A small toy drone carries each motor in an open cup. The cap covers the motor's upper half and keeps it in. Heights are from the floor, angles from the strut that points at the body, mm.
- Motor: can 7.0 across, upper face at 21.4, with a boss 2.5 across and 0.5 high, and a 1.0 shaft.
- Cup: radius 4.4, rim at 13.6. Fingers 2.2 wide at 60°, 180° and 300° rise to 15.8. Each has a lug standing out 0.4, with its underside at 14.65.
- Notches in the cup's rim at 0°, 120° and 240°, 3.8 wide at height 11.7 and 4.6 at the rim, are to be filled.
- The propeller's stem, 2.7 across, turns above 22.4.
- The rotor pulls upward with up to 0.22 N.
- It goes on by hand, without tools or glue.
- 800,000 a year.

A pull of 0.22 N is small, so three snaps are enough, and they need no screw or glue. PP suits them because it stands repeated bending. The cap is injection moulded.

Three loops, 4 mm wide, pass over the lugs and catch under them with 0.15 mm of play. Each must spring out 0.35 mm. On a closed cylinder that would be stiff, so slits 0.35 mm wide run up beside the loops to height 17.5 and let them move.

Between the loops, three tongues reach down into the cup's notches and stop the cap from turning. Inside, the bore is 7.04 mm, and three crush ribs at 6.92 mm hold the upper 3 mm of the can, so it cannot rattle. The top is 0.7 mm thick and ends at 22.1, which leaves 0.3 mm under the turning stem. Its 4.4 mm hole clears the motor's boss. Three slots open the upper wall.

The part in CadQuery (millimetres):

```python
"""Motor cap."""

import math
import cadquery as cq

PP_WALL = 0.8
RIB_DRAFT = 0.6
SHUT_DRAFT = 3.5  # of edges along which the mould's halves shut on each other
PLAY, SNAP_PLAY = 0.1, 0.15  # beside a fitted piece, and behind a barb
LEAD_IN = 0.3
STRUT_ANGLES = (0, 120, -120)
LUG_ANGLES = (60, 180, -60)
POD_R = 4.4
POD_SEAT_D = 6.92
CRUSH_W = 0.8
Z_LEDGE, Z_POD, Z_FINGER = 5.4, 13.6, 15.8
Z_NOTCH, NOTCH_LOW_W, NOTCH_TOP_W = 11.7, 3.8, 4.6
FINGER_W = 2.2
Z_LUG = 14.65
CAP_TOP, CAP_HOLE_D = 0.7, 4.4
CAP_SLOT_W, CAP_SLOT_X, Z_CAP_SLOT = 1.75, 3.4, 18.2  # at the slot's floor
LOOP_W, LOOP_R, Z_LOOP, LOOP_ROUND = 4, 5.3, 16.6, 0.5
CAP_TONGUE_W, LOOP_SLIT_W, Z_LOOP_SLIT = 4, 0.35, 17.5  # the tongues' seams run on upward as slits, so that each loop springs
CAP_GRIP = 3  # three crush ribs hold the can's upper end
MOTOR_D = 7
MOTOR_L = 16
Z_MOTOR = Z_LEDGE + MOTOR_L
FAR = 60  # cutters reach this far


def tan(degrees):
    return math.tan(math.radians(degrees))


def turned(body, angles):
    return cq.Workplane().newObject([body.val().rotate(cq.Vector(0, 0, 0), cq.Vector(0, 0, 1), a) for a in angles])


def block(x0, x1, y0, y1, z0, z1, draft=0):
    """A rib or pocket of that size at z0, which narrows toward z1 by its draft, or widens if that is negative."""
    wide, narrow = (z0, z1) if draft >= 0 else (z1, z0)
    spread = 2 * abs(z1 - z0) * tan(max(-draft, 0))
    plane = cq.Plane(((x0 + x1) / 2, (y0 + y1) / 2, wide), (1, 0, 0), (0, 0, narrow - wide))
    return (
        cq.Workplane(plane)
        .rect(abs(x1 - x0) + spread, abs(y1 - y0) + spread)
        .extrude(abs(z1 - z0), taper=abs(draft))
    )


def pod_notch(shrink=0):
    """The notch above a strut, which the cap's tongue fills."""
    low, high = NOTCH_LOW_W / 2 - shrink, NOTCH_TOP_W / 2 - shrink
    z0, z1 = Z_NOTCH + shrink, Z_POD + shrink
    return cq.Workplane("YZ").polyline([(low, z0), (high, z1), (-high, z1), (-low, z0)]).close().extrude(POD_R + PLAY)


def cap_slot():
    return block(CAP_SLOT_X, POD_R + 1, -CAP_SLOT_W / 2, CAP_SLOT_W / 2, Z_CAP_SLOT, Z_MOTOR + CAP_TOP + 1, -SHUT_DRAFT)


def loop_eye():
    return block(POD_R - 0.2, LOOP_R + 1, -FINGER_W / 2 - PLAY, FINGER_W / 2 + PLAY, Z_LUG - SNAP_PLAY, Z_LOOP + 1)


def loop_slit(side):
    return block(POD_R / 2, POD_R, side * CAP_TONGUE_W / 2, side * (CAP_TONGUE_W / 2 + LOOP_SLIT_W), Z_LOOP_SLIT, Z_NOTCH, -RIB_DRAFT)


r, top, skirt = MOTOR_D / 2 + 0.02, Z_MOTOR + CAP_TOP, Z_POD + PLAY

loop = (
    cq.Workplane("XY", origin=(0, 0, skirt))
    .circle(LOOP_R)
    .extrude(Z_LOOP - skirt)
    .faces(">Z")
    .edges()
    .fillet(LOOP_ROUND)
    .cut(cq.Workplane().cylinder(FAR, POD_R - PP_WALL / 2))
    .intersect(cq.Workplane().box(FAR, LOOP_W, FAR, centered=(False, True, False)))
    .cut(loop_eye())
    .cut(cq.Workplane().cylinder(FAR, POD_R).intersect(cq.Workplane().box(FAR, FINGER_W + 2 * PLAY, FAR)))
)

finger_room = (
    cq.Workplane()
    .circle(POD_R + PLAY / 2)
    .extrude(Z_FINGER + PLAY)
    .intersect(cq.Workplane().box(FAR, FINGER_W + 2 * PLAY, FAR, centered=(False, True, False)))
)

skirt_outline = (
    cq.Workplane("XY", origin=(0, 0, skirt))
    .circle(LOOP_R)
    .extrude(top)
    .union(turned(pod_notch(PLAY), STRUT_ANGLES))
)

crush_rib = block(POD_SEAT_D / 2, POD_R - PP_WALL / 2, -CRUSH_W / 2, CRUSH_W / 2, Z_MOTOR, Z_MOTOR - CAP_GRIP)

cap = (
    cq.Workplane("XZ")
    .polyline([
        (r + 0.1, Z_NOTCH),
        (POD_R - PLAY / 2, Z_NOTCH),
        (POD_R, Z_FINGER + PLAY),
        (POD_R, Z_LOOP_SLIT),
        (POD_R - 0.1, top),
        (CAP_HOLE_D / 2, top),
        (CAP_HOLE_D / 2, Z_MOTOR),
        (r, Z_MOTOR),
    ])
    .close()
    .revolve(360, (0, 0, 0), (0, 1, 0))
    .faces(">Z")
    .edges(cq.selectors.RadiusNthSelector(-1))
    .fillet(LEAD_IN)
    .intersect(skirt_outline)
    .union(turned(loop, LUG_ANGLES))
    .cut(turned(finger_room, LUG_ANGLES))
    .union(turned(crush_rib, LUG_ANGLES))
    .cut(turned(loop_slit(1), STRUT_ANGLES))
    .cut(turned(loop_slit(-1), STRUT_ANGLES))
    .cut(turned(cap_slot(), STRUT_ANGLES))
)

result = cap
```
